Design a bearing housing for a cart's wheel axle. Positions are from the axle, seen from the cap's side; depths from the wheel-side face.

- Frame: a level seat 102 mm above, an upright seat 112 mm to the right, each with 2 mm of shims between it and the housing.
- M16 bolts: one up into the level seat, 122 mm left, 39 deep; one through the upright seat into the housing, 78 mm down, 46 deep. Shims move it 1.5 mm either way.
- In half of them, a 12 mm dowel into the level seat, 60 mm right, 39 deep. The seat's slot for it is 18 mm long from left to right, so the shims can still move the housing.
- Holds a 65 x 120 x 31 mm spherical roller bearing, 17 deep, with 0.3 mm play each way, and an 80 x 100 x 10 mm seal facing the wheel.
- Cap: six M10 screws on a 148 mm circle.
- Width available: 64 mm. Nothing lower than 110 mm.
- Load: 30 kN upward. Dusty halls.
- 400 a year.

The load presses the housing against its level seat, so the bolts only have to keep it there. That allows a simple corner shape: a ring for the bearing, an ear to the left for one bolt and a heel down the right side for the other.

Ductile iron stands knocks, and 400 sand castings a year repay a pattern. The mould parts at mid-width, with 1° of draft each way. Both seats carry 3 mm of stock and are milled square to each other.

The ring's outside radius is 88 mm, which leaves at least 8 mm of iron on either side of the M10 threads. The ear is 26 mm thick under the bolt's washer, and its 20 mm hole gives the M16 bolt room for shimming. The heel is 42 mm wide and takes a thread 30 mm deep. One hole, stepped from 120 to 100 to 88 mm, is bored from the cap's side, so bearing and seal share an axis.

CAD program (CadQuery, mm):

```python
"""Left housing."""

import math
import cadquery as cq

SEAT_STOCK = 3
ROLLER_BEARING = (65, 120, 31)  # spherical roller bearing 22213
HOUSING_W = 64
HOUSING_R = 88
HOUSING_TOP, HOUSING_BACK = 100, 110  # from the axle to the housing's own two seats, under the shims
HOUSING_EAR, EAR_T, HOUSING_HEEL = 150, 26, 42
BEARING_AT, BEARING_FLOAT = 17, 0.3  # in the housing; the outer ring's play to shoulder and cap
WHEEL_SEAL, WHEEL_SEAL_AT, HOUSING_LIP = (80, 100, 10), 4, 88
TOP_BOLT, BACK_BOLT, BOLT_AT = 122, -78, 39  # M16: along the ear, down the heel, across the housing
BACK_BOLT_AT = 46  # across the heel: washer and socket clear the seat's fillet weld of 8
SEAT_HOLE = 20
DOWEL_D = 12
DOWEL_AT = -60
DOWEL_DEPTH = 15
CAP_PCD = 148
CAP_BOLTS = 6


def half_section(points):
    """A turned outline of (radius, z) points, to revolve about Z."""
    return cq.Workplane("XZ").polyline(points).close()


def drilled(d, depth):
    """Half the section of a blind hole that goes down from z = 0 and ends in the drill's point."""
    return [(0, 0), (d / 2, 0), (d / 2, -depth), (0, -depth - 0.3 * d)]


def blind_hole(d, depth):
    return half_section(drilled(d, depth)).revolve(360, (0, 0, 0), (0, 1, 0))


PITCH = {3: 0.5, 4: 0.7, 5: 0.8, 6: 1, 8: 1.25, 10: 1.5, 12: 1.75, 16: 2}
TAP_DRILL = {3: 2.5, 4: 3.3, 5: 4.2, 6: 5, 8: 6.8, 10: 8.5, 12: 10.2, 16: 14}


def tapped_hole(d, depth):
    """A blind thread down from z = 0, drilled two pitches deeper."""
    points = [(0, 0), (d / 2, 0), (d / 2, -depth), (TAP_DRILL[d] / 2, -depth), *drilled(TAP_DRILL[d], depth + 2 * PITCH[d])[2:]]
    return half_section(points).revolve(360, (0, 0, 0), (0, 1, 0))


HOUSING_SHOULDER = BEARING_AT - BEARING_FLOAT
HOUSING_BORE = [
    (HOUSING_LIP / 2, 0), (HOUSING_LIP / 2, WHEEL_SEAL_AT),
    (WHEEL_SEAL[1] / 2, WHEEL_SEAL_AT), (WHEEL_SEAL[1] / 2, HOUSING_SHOULDER - 1),
    (WHEEL_SEAL[1] / 2 + 1, HOUSING_SHOULDER),
    (ROLLER_BEARING[1] / 2, HOUSING_SHOULDER), (ROLLER_BEARING[1] / 2, HOUSING_W - 1),
    (ROLLER_BEARING[1] / 2 + 1, HOUSING_W),
]
CAP_THREAD, HEEL_THREAD, EAR_SPOT = 20, 30, 36
CAST_FILLET = 8


def housing_outline():
    """Ring, ear and heel as cast, at the parting; the ear points to -x."""
    top, back = HOUSING_TOP + SEAT_STOCK, HOUSING_BACK + SEAT_STOCK
    ear = HOUSING_TOP - EAR_T - 2
    heel = HOUSING_BACK - HOUSING_HEEL
    # centres of the fillets between the ring and the ear, and the ring and the heel
    reach = HOUSING_R + CAST_FILLET
    ear_y = ear - CAST_FILLET
    ear_x = -math.sqrt(reach**2 - ear_y**2)
    heel_x = heel - CAST_FILLET
    heel_y = -math.sqrt(reach**2 - heel_x**2)
    k = HOUSING_R / reach
    return (
        cq.Workplane("XY", origin=(0, 0, HOUSING_W / 2))
        .moveTo(back, top)
        .lineTo(-HOUSING_EAR, top)
        .lineTo(-HOUSING_EAR, ear)
        .lineTo(ear_x, ear)
        .tangentArcPoint((k * ear_x, k * ear_y), relative=False)
        .threePointArc((-HOUSING_R, 0), (k * heel_x, k * heel_y))
        .tangentArcPoint((heel, heel_y), relative=False)
        .lineTo(heel, -HOUSING_TOP)
        .lineTo(back, -HOUSING_TOP)
        .close()
    )


# cast with draft both ways, a little over width
block = housing_outline().extrude(HOUSING_W / 2 + 1, both=True, taper=1)

# the two seats are machined square, the sides to width
block = block.intersect(
    cq.Workplane("XY", origin=(HOUSING_BACK - 300, HOUSING_TOP - 300, 0)).box(300, 300, HOUSING_W, centered=False)
)

block = block.cut(half_section([(0, 0), *HOUSING_BORE, (0, HOUSING_W)]).revolve(360, (0, 0, 0), (0, 1, 0)))

cap_thread = tapped_hole(10, CAP_THREAD).translate((CAP_PCD / 2, 0, HOUSING_W))
for i in range(CAP_BOLTS):
    block = block.cut(cap_thread.rotate((0, 0, 0), (0, 0, 1), i * 360 / CAP_BOLTS))

# bolt hole through the ear, spot-faced from below
ear_bolt = cq.Workplane("XZ", origin=(-TOP_BOLT, HOUSING_TOP - EAR_T, BOLT_AT))
block = block.cut(ear_bolt.circle(SEAT_HOLE / 2).extrude(-EAR_T))
block = block.cut(ear_bolt.circle(EAR_SPOT / 2).extrude(5))

# dowel hole in the top seat, thread in the back seat
block = block.cut(
    blind_hole(DOWEL_D, DOWEL_DEPTH)
    .rotate((0, 0, 0), (1, 0, 0), -90)
    .translate((-DOWEL_AT, HOUSING_TOP, BOLT_AT))
)
block = block.cut(
    tapped_hole(16, HEEL_THREAD)
    .rotate((0, 0, 0), (0, 1, 0), 90)
    .translate((HOUSING_BACK, BACK_BOLT, BACK_BOLT_AT))
)

result = block
```
